Users must carry a hot foil pan without touching it. Design the carrier that waits under the pan during weighing, touching no weighed piece, and picks it up when lifted.

Datum: pan axis x = y = 0, rear positive; pan underside z = 0.

- Pan: floor 82 across, mouth 90, 6 deep, rim 94. With its sample it weighs 203 g.
- It rests on three arms of radius 38, 1 mm thick.
- A loose cup surrounds it: inside radius 58.5, floor at z −11.5, flat to radius 56.5, edge at z 11. The carrier stands in it, centred within 0.8 mm.
- The way out is a notch in the chamber's front wall, y −99 to −77.5, 21 wide, floor at z 6.
- A plastic grip, 30 across and 4 thick, is moulded round the outer end: centre y −126, z 6.6, reaching back to y −100.5. It must not slip or turn.
- The shut lid lies at z 15.4.

Chamber air: 165 °C. Cleaning: 70% ethanol. Yearly need: 3,000.

A flat ring on a cranked strap, laser cut and folded from one piece of 1.2 mm stainless 304, meets all of this without a joint to trap dirt. It is polished and passivated.

The ring's bore is 86 mm, between the pan's floor and mouth. It passes the support's arms with 5 mm to spare and takes the pan after 4.8 mm of lift. Lowered, its top lies 1.8 mm under the pan.

Two tabs, 8 mm wide, stand on the cup's floor, and the strap lies in the notch: three points, so it cannot rock. Tabs and strap stop 0.3 mm short of the cup's wall, which centres the ring. With only three places to touch, it slips furthest to the rear, between the tabs. Their rear corners, 56° to either side of that line, stop it after 0.33 / cos 56° = 0.6 mm, within the 0.8 mm allowed. A gap of 0.8 mm would miss this: the ring could slip 1.5 mm.

The strap is 18 wide and clears the cup's edge by 1.8 mm. Its small step down to the notch leans 20°, because a square step this low would strike the bending die.

At the grip's inner hole the full pan gives 2 × 110 / (13 × 1.2² / 6) = 71 MPa, well below yield. Two 5 mm holes let the grip's plastic through and lock it.

The model, in build123d:

```python
"""Handler. The pan's axis stands at x = 0, y = 100 and its underside at z = 124."""

import math
from build123d import *

DRAFT = 1
PAN_Y = 100
UP = (Align.CENTER, Align.CENTER, Align.MIN)
CUT = Mode.SUBTRACT


def tan(degrees):
    return math.tan(math.radians(degrees))


SURROUND_TOP = 138
NOTCH_Z = 130
LINER_Z = 112
SHIELD_D = 118
SHIELD_T = 0.5
HANDLER_T = 1.2
STRAP_W = 18
STEP_Y = 32
GRIP_Y = -26
STEP_LEAN = 20  # a square step this low would strike the die
RING_ID, RING_OD, RING_Z, RING_PLAY = 86, 104, 121, 0.3  # takes a pan of 90 by its sloping wall, or under its floor if that is wider than the bore
TAB_W, TAB_LEAN, TAB_ANGLES = 8, 20, (-60, 60)  # two tabs stand on the cup's floor and, with the strap, centre the ring in it


def pegs(spots, d, z0, z1, draft=DRAFT, mode=Mode.ADD):
    """Round bosses or cored holes, d across at z0 and narrowing toward z1."""
    length = abs(z1 - z0)
    with Locations(*[Location((x, y, z0), (180 * (z1 < z0), 0, 0)) for x, y in spots]):
        if draft:
            Cone(d / 2, d / 2 - length * tan(draft), length, align=UP, mode=mode)
        else:
            Cylinder(d / 2, length, align=UP, mode=mode)


def bores(spots, d, z0, z1):
    pegs(spots, d, z0, z1, 0, CUT)


def folded(line, plane, width, t, r):
    """Sheet whose middle runs through the corners of line, bent to the inner radius r."""
    corners = [Vector(p) for p in line]
    ways = [(b - a).normalized() for a, b in zip(corners, corners[1:])]
    with BuildPart() as part:
        with BuildSketch(plane):
            with BuildLine():
                start = corners[0]
                for corner, before, after in zip(corners[1:], ways, ways[1:]):
                    setback = (r + t / 2) * tan(before.get_angle(after) / 2)
                    leg = Line(start, corner - before * setback)
                    start = TangentArc(leg @ 1, corner + after * setback, tangent=before) @ 1
                Line(start, corners[-1])
            trace(line_width=t)
        extrude(amount=width / 2, both=True)
    return part.part


t, reach = HANDLER_T, SHIELD_D / 2 - SHIELD_T - RING_PLAY
ring, strap, over = RING_Z + t / 2, NOTCH_Z + t / 2, SURROUND_TOP - t / 2
rise = PAN_Y - math.sqrt(reach**2 - (STRAP_W / 2)**2) + t / 2
sole = LINER_Z + SHIELD_T + t / 2 * math.sin(math.radians(TAB_LEAN))
tab = folded([(RING_OD / 2 - 3, ring), (reach, ring), (reach - (ring - sole) * tan(TAB_LEAN), sole)], Plane.YZ, TAB_W, t, t)
with BuildPart() as handler:
    add(folded([(GRIP_Y - 6, strap), (STEP_Y - (over - strap) * tan(STEP_LEAN), strap), (STEP_Y, over), (rise, over), (rise, ring), (rise + 8, ring)], Plane.YZ, STRAP_W, t, t))
    with BuildSketch(Plane.XY.offset(RING_Z)):
        with Locations((0, PAN_Y)):
            Circle(RING_OD / 2)
            Circle(RING_ID / 2, mode=CUT)
    extrude(amount=t)
    add([Location((0, PAN_Y, 0), (0, 0, angle)) * tab for angle in TAB_ANGLES])
    bores([(0, GRIP_Y), (0, GRIP_Y + 16)], 5, NOTCH_Z, NOTCH_Z + t)  # key the grip

result = handler.part
```
